- A hand grip for the clamps that set a camera's position on a motorised head. Fingers must close it firmly without a tool.
- Clamp screw: an M4 stud, fixed in this part for good, 7 mm deep.
- It bears on the clamp's flat aluminium jaw, round a hole 4.5 mm across. On one of the four, the hub clamp, the jaw's end is rounded to a radius of 8 mm, and the flat stops 1.5 mm from the hole's axis on that side.
- Torque by hand: about 1 N m, which pulls the stud with some 1,250 N.
- It is turned often, sometimes with gloves, and is seen beside black anodised parts.
- Each head has four, so 4,800 a year.

Fingers need something to push against, so the grip is a slim rhombus, 26 x 10 mm and 16 high. At its tips, 1 N m takes only about 1,000 / 26 = 38 N from finger and thumb. The tips have a radius of 1.6 mm and the top edge a 0.6 mm chamfer, to be kind to the hand.

A round neck, 8.4 mm across and 5 long, carries the wing clear of the jaw, so that only the neck's end rubs there. Round the 4.5 mm hole it bears on 39 mm², and 1,250 N makes 32 MPa, which aluminium takes. On the hub clamp the neck overhangs the rounded end, and only 26 mm² bear: 1,250 / 26 = 48 MPa on average. The stud pulls only 1.5 mm from the flat's edge, so the neck leans on that edge and its far side lifts. Some 20 mm² then carry the load, at 1,250 / 20 = 63 MPa on average. As the pressure falls evenly from the edge to nothing, it is about 2.2 times that at the edge, or 140 MPa. The jaw will wear there first, but this is half of the 275 MPa at which 6061-T6 yields.

The M4 thread is 8.2 mm deep, for 7 mm of bonded stud. The bond sees 1,000 / (2 x π x 4 x 7) = 6 MPa of shear at full torque. The part is milled from 6061-T6: neck, outline and thread in one holding, then the top in soft jaws. It can be anodised with its neighbours.

The part in build123d (millimetres):

```python
"""Wing knob. Z = 0 bears on the clamp's jaw."""

import math
from build123d import *

PITCH = {2: 0.4, 2.5: 0.45, 3: 0.5, 4: 0.7}
DRILLED_PAST = 2  # pitches of drilled hole under a blind thread
WING_L, WING_W, WING_H, WING_TIP_R, WING_SIDE_R, WING_EDGE, WING_NECK_D, WING_NECK_H = 26, 10, 21, 1.6, 4.6, 0.6, 8.4, 5
WING_THREAD = 8.2
SUBTRACT, ON_BASE = Mode.SUBTRACT, (Align.CENTER, Align.CENTER, Align.MIN)


def under(z):
    """The plane at z, seen from below, with x and y exchanged."""
    return Plane((0, 0, z), x_dir=(0, 1, 0), z_dir=(0, 0, -1))


def wrapped(circles):
    """The face inside a cord laid anticlockwise round circles (x, y, r); it passes a negative r on the other side."""
    ways = []
    for (x0, y0, r0), (x1, y1, r1) in zip(circles, circles[1:] + circles[:1]):
        ratio = (r0 - r1) / math.hypot(x1 - x0, y1 - y0)
        ways.append(math.atan2(y1 - y0, x1 - x0) - math.acos(ratio if abs(ratio) < 1 - 1e-9 else round(ratio)))
    on = lambda c, a: Vector(c[0] + c[2] * math.cos(a), c[1] + c[2] * math.sin(a))
    edges = []
    for k, circle in enumerate(circles):
        a, b = ways[k - 1], ways[k]
        if circle[2]:
            turn = (b - a) % math.tau if circle[2] > 0 else -((a - b) % math.tau)
            edges.append(Edge.make_three_point_arc(on(circle, a), on(circle, a + turn / 2), on(circle, b)))
        start, end = on(circle, b), on(circles[(k + 1) % len(circles)], b)
        if (end - start).length > 1e-5:
            edges.append(Edge.make_line(start, end))
    return Face(Wire(edges))


def slab(face, z0, z1, mode=Mode.ADD):
    """Extrudes a face of the XY plane from z0 to z1."""
    extrude(Pos(0, 0, z0) * face, amount=z1 - z0, dir=(0, 0, 1), mode=mode)


def drilled(plane, points, d, depth):
    with Locations(plane), Locations(*points):
        Cylinder(d / 2, depth, align=(Align.CENTER, Align.CENTER, Align.MAX), mode=SUBTRACT)


def tapped(plane, points, size, depth):
    """Blind threads, drilled on at the core size."""
    drilled(plane, points, size, depth)
    drilled(plane, points, size - PITCH[size], depth + DRILLED_PAST * PITCH[size])


def rim(part, axis, end):
    """The outer edges of the face at one end of an axis."""
    return part.faces().sort_by(axis)[end].outer_wire().edges()


def wing_outline():
    tip, side = WING_L / 2 - WING_TIP_R, WING_W / 2 - WING_SIDE_R
    return wrapped([(tip, 0, WING_TIP_R), (0, side, WING_SIDE_R), (-tip, 0, WING_TIP_R), (0, -side, WING_SIDE_R)])


with BuildPart() as wing:
    slab(wing_outline(), WING_NECK_H, WING_H)
    chamfer(rim(wing, Axis.Z, -1), WING_EDGE)
    Cylinder(WING_NECK_D / 2, WING_NECK_H, align=ON_BASE)
    tapped(under(0), [(0, 0)], 4, WING_THREAD)

result = wing.part
```
